A pool cleaner holds itself to floor and wall by low pressure, about 0.3 kPa, under a flexible disc round its foot; we want at least 20 N of hold. The disc must turn freely and let its rim give way where floor meets wall, and some water must still pass beneath it. It runs on a barrel 140.5 mm in diameter. Heights are from the floor: a shelf below it lies at 12.25 mm and reaches out to 160 mm diameter, and a flange above it lies at 18.5 mm, 154 mm across. It mustn't mark a vinyl liner, and must pack flat in a carton 470 mm wide. Sun and chlorine act on it all year. 30,000 a year.

Hold comes from area. The disc comes down as a low cone and meets the floor at 320 mm diameter, where 0.3 kPa gives 24 N. From there a flat rim runs out to 420 mm, which still packs flat.

Polyether TPU of 80 Shore A, 3 mm thick, is soft on a liner and bends easily. The rim has 16 round lobes, cut back to 365 mm between them, so that each can lift alone. Three pleats on every lobe, with 1.8 mm walls, open when the rim has to spread. They are hollow underneath, so they also let water in.

The hole is 141.7 mm, 0.6 mm clear of the barrel all round. A bead round it thickens the edge to 5.4 mm and fills the space between shelf and flange but for 0.85 mm, so the disc turns but can't slip out.

The mould's core forms the underside with the pleats' slits. A central sprue feeds it through equal spokes.

The model, in CadQuery:

```python
"""Skirt."""

import math
import cadquery as cq

WALL = 3
PLAY = 0.25
LEAD_IN = 0.5
OCTAGON_Z = 18.5
FOOT_D = 135
SKIRT_D = 420
VALLEY_D = 365
LOBES = 16
LOBE_R = 24
SKIRT_T = 3
SKIRT_HUB_Z, SKIRT_HUB_D, SKIRT_CONE_D = 12.5, 164, 320
SKIRT_PLAY, SKIRT_BEAD_W = 0.6, 4
PLEATS, PLEAT_PITCH, PLEAT_H, PLEAT_SLIT, PLEAT_WALL, PLEAT_START, PLEAT_DRAFT = 3, 12, 10.5, 3.6, 1.8, 100, 5
PAD_WALL = 2.5


def tan(angle):
    return math.tan(math.radians(angle))


def polar(r, angle):
    return r * math.cos(math.radians(angle)), r * math.sin(math.radians(angle))


PAD_D = FOOT_D + 2 * (PLAY + PAD_WALL)


def revolved(points):
    return cq.Workplane("XZ").polyline(points).close().revolve(360, (0, 0, 0), (0, 1, 0))


def skirt_outline():
    """Round lobes with round valleys between them, and the hole that runs on the foot pad."""
    step, tip, valley = 360 / LOBES, SKIRT_D / 2, VALLEY_D / 2
    c, k = tip - LOBE_R, math.cos(math.radians(step / 2))
    valley_r = (c * c + valley**2 - 2 * c * valley * k - LOBE_R**2) / (2 * (LOBE_R + c * k - valley))
    centre = cq.Vector(c, 0)
    meet = centre + (cq.Vector(*polar(valley + valley_r, step / 2)) - centre).normalized() * LOBE_R
    r, a = meet.Length, math.degrees(math.atan2(meet.y, meet.x))
    outline = cq.Workplane("XY", origin=(0, 0, -1)).moveTo(*polar(r, -a))
    for n in range(LOBES):
        outline = outline.threePointArc(polar(tip, n * step), polar(r, n * step + a))
        outline = outline.threePointArc(polar(valley, (n + 0.5) * step), polar(r, (n + 1) * step - a))
    return outline.close().moveTo(0, 0).circle(PAD_D / 2 + SKIRT_PLAY)


def skirt_form(lift, wall):
    """All that lies under one face of the skirt: a low cone, with three pleats on each lobe that let the rim spread."""
    rim, foot, top = SKIRT_D / 2 + 2 * WALL, PLEAT_SLIT / 2 + wall, PLEAT_H - PLEAT_WALL + wall
    r = foot - top * tan(PLEAT_DRAFT)
    pleat = (
        cq.Workplane("YZ", origin=(PLEAT_START, 0, 0))
        .moveTo(-r, top - r)
        .lineTo(-foot, -1)
        .lineTo(foot, -1)
        .lineTo(r, top - r)
        .threePointArc((0, top - 0.1), (-r, top - r))
        .close()
        .extrude(rim - WALL - PLEAT_START)
    )
    pleats = cq.Workplane("XY")
    for n in range(LOBES):
        for i in range(PLEATS):
            y = (i - (PLEATS - 1) / 2) * PLEAT_PITCH
            pleats.add(pleat.translate((0, y, 0)).rotate((0, 0, 0), (0, 0, 1), n * 360 / LOBES))
    cone = revolved([
        (0, -WALL), (rim, -WALL), (rim, lift), (SKIRT_CONE_D / 2, lift),
        (SKIRT_HUB_D / 2, SKIRT_HUB_Z + lift), (0, SKIRT_HUB_Z + lift),
    ])
    return cone.union(pleats)


def skirt_top():
    """The skirt's upper face and rim, with the bead round its hole that runs under the body's flange."""
    r, z, crest = PAD_D / 2 + SKIRT_PLAY, SKIRT_HUB_Z + SKIRT_T, OCTAGON_Z - SKIRT_PLAY
    bead = revolved([(r, z), (r + SKIRT_BEAD_W + 1, z), (r + SKIRT_BEAD_W, crest), (r, crest)])
    bore = revolved([
        (0, SKIRT_HUB_Z), (r + LEAD_IN, SKIRT_HUB_Z), (r + 0.1, SKIRT_HUB_Z + LEAD_IN), (r, crest), (0, crest),
    ])
    return (
        skirt_outline()
        .extrude(OCTAGON_Z + 1)
        .intersect(skirt_form(SKIRT_T, PLEAT_WALL))
        .union(bead)
        .cut(bore)
    )


result = skirt_top().cut(skirt_form(0, 0))
```
